- End cover of a sealed gear reducer. It turns with the output, centres the arm link and supports the end of the input shaft.
- Datum: the face against the internal gear, z = 0, with the link on the +z side.
- Internal gear: 84.99 mm across, reaching back to z = -10. The shaft must run true to it.
- Link: 60 mm H7 recess, 4 mm deep. Sixteen M4 bolts on a 77 mm circle, at 11.25° and every 22.5°, go through into the bearing ring behind.
- Four M3 screws on that circle, at 45° and every 90°; heads below the link's seat. A 3 mm dowel at 22.5° stands 2 mm proud of the gear.
- Shaft bearing 22 × 6 mm, z = 0.2 to 6.2, free to slide, with a wave washer 0.8 mm high behind it. Load 188 N.
- A standing thin gear ends at z = -1, up to 63 mm across; leave room for grease.
- Total depth up to z = 14. The reducer may weigh 2.3 kg in all.
- No leaks. 1,500 a year.

The bolts clamp this cover between link and gear, so it can be light: aluminium 6061-T6, turned from bar. Skirt, face and bearing seat are cut in one chucking, which puts the shaft on the gear's axis.

The skirt is 6 mm long and bored 84.96 mm, 0.03 mm tight on the gear. The cover is warmed by 40 K for joining.

The flange is 90 mm across and 5.5 mm thick. The 60 mm pilot stands 3 mm high, so it does not bottom in the link's recess. It also gives depth for the bearing: the 22 mm seat is 7 mm deep, with 1.5 mm of closed floor behind it. No seal is needed there.

A recess of 64.5 mm, 0.8 mm deep, gives the standing gear's mouth its grease room. An O-ring groove outside it seals the joint. Counterbores 3.3 mm deep sink the 3 mm screw heads and leave 2.2 mm under them.

CAD program (OpenSCAD, mm):

```openscad
/*
Output cover. Z = 0 is the face that bears on the circular spline, which is the internal gear.

A size named *_AT is a depth from the reducer's input face, which lies at Z = -38.
*/

$fn = 96;
eps = 0.01;

EDGE = 0.3;  // broken edges
HOLE_EDGE = 0.2;  // the broken mouths of the holes on the outside
LEAD = 0.5;  // lead-in chamfers
PILOT_UNDER = 0.01;  // the gear's rim is ground h5, this much under its round size
SKIRT_GRIP = 0.03;  // the thin skirt is bored P7, 0.01 to 0.06 tight on that rim, so that the shaft runs on the teeth's own axis
M3_CLEAR = 3.4;
M4_CLEAR = 4.5;
DOWEL_CLEAR = 3.2;
DOWEL_SINK = 2.8;
GLAND_W = 1.5;
GLAND_DEEP = 0.75;
SPLINE_ORING = 67;
SCREWS = 4;  // M3, they hold cover and gear on the bearing ring
OUTPUT_D = 90;
OUTPUT_FACE_AT = 43.5;
PILOT_D = 60;
PILOT_H = 3;
OUTPUT_PCD = 77;
OUTPUT_BOLTS = 16;
OUTPUT_BOLT_ANGLE = 180 / OUTPUT_BOLTS;
OUTPUT_SKIRT = 6;
CAP_BORE_D = 6;
CAP_BORE_DEEP = 3.3;
OUTPUT_SCREW_ANGLE = 45;  // these screws pass through cover and gear into the bearing ring
OUTPUT_DOWEL_ANGLE = 22.5;
MOUTH_ROOM_D = 64.5;  // grease room at the standing gear's mouth
MOUTH_ROOM = 0.8;
INNER_AT = 8;
INNER_W = 20;
SPLINE_AT = INNER_AT + INNER_W;
SPLINE_D = 85;
SPLINE_W = 10;
SPLINE_RIM_D = SPLINE_D - PILOT_UNDER;
OUTPUT_BORE = SPLINE_RIM_D - SKIRT_GRIP;
OUTPUT_AT = SPLINE_AT + SPLINE_W;
REAR_BEARING = [10, 22, 6];  // 6900, floating on a wave washer
REAR_BEARING_AT = 38.2;
WASHER_GAP = 0.8;
SHAFT_END_AT = REAR_BEARING_AT + REAR_BEARING[2];

flange = OUTPUT_FACE_AT - OUTPUT_AT;

// Evenly spaced copies on a pitch circle.
module circle_of(pcd, count, angle = 0) {
    for (k = [0 : count - 1])
        rotate([0, 0, angle + 360 * k / count])
            translate([pcd / 2, 0, 0])
                children();
}

// Cutter for a hole from the level z up through the flange's outer face, with a broken mouth.
module outside_hole(d, z) {
    translate([0, 0, z])
        cylinder(d = d, h = flange - z + eps);
    translate([0, 0, flange - HOLE_EDGE])
        cylinder(r1 = d / 2, r2 = d / 2 + HOLE_EDGE + eps, h = HOLE_EDGE + eps);
}

module body() {
    outside = OUTPUT_D / 2;
    bore = OUTPUT_BORE / 2;
    pilot = PILOT_D / 2;
    top = flange + PILOT_H;
    room = MOUTH_ROOM_D / 2;
    seat = REAR_BEARING[1] / 2;
    seat_end = SHAFT_END_AT + WASHER_GAP - OUTPUT_AT;
    gland = SPLINE_ORING / 2;

    rotate_extrude($fn = 288)
        polygon([
            // seat of the 6900, 22 H6
            [0, seat_end],
            [seat, seat_end],
            [seat, MOUTH_ROOM + EDGE],
            [seat + EDGE, MOUTH_ROOM],
            // grease room
            [room, MOUTH_ROOM],
            [room, 0],
            // O-ring gland
            [gland, 0],
            [gland, GLAND_DEEP],
            [gland + GLAND_W, GLAND_DEEP],
            [gland + GLAND_W, 0],
            // the skirt pilots on the circular spline
            [bore, 0],
            [bore, -OUTPUT_SKIRT + LEAD],
            [bore + LEAD, -OUTPUT_SKIRT],
            [outside - EDGE, -OUTPUT_SKIRT],
            [outside, -OUTPUT_SKIRT + EDGE],
            // flange and output pilot
            [outside, flange - LEAD],
            [outside - LEAD, flange],
            [pilot, flange],
            [pilot, top - LEAD],
            [pilot - LEAD, top],
            [0, top]
        ]);
}

difference() {
    body();

    circle_of(OUTPUT_PCD, OUTPUT_BOLTS, OUTPUT_BOLT_ANGLE)
        outside_hole(M4_CLEAR, -eps);

    circle_of(OUTPUT_PCD, SCREWS, OUTPUT_SCREW_ANGLE) {
        translate([0, 0, -eps])
            cylinder(d = M3_CLEAR, h = flange);
        outside_hole(CAP_BORE_D, flange - CAP_BORE_DEEP);
    }

    circle_of(OUTPUT_PCD, 1, OUTPUT_DOWEL_ANGLE)
        translate([0, 0, -eps])
            cylinder(d = DOWEL_CLEAR, h = DOWEL_SINK + eps);
}
```
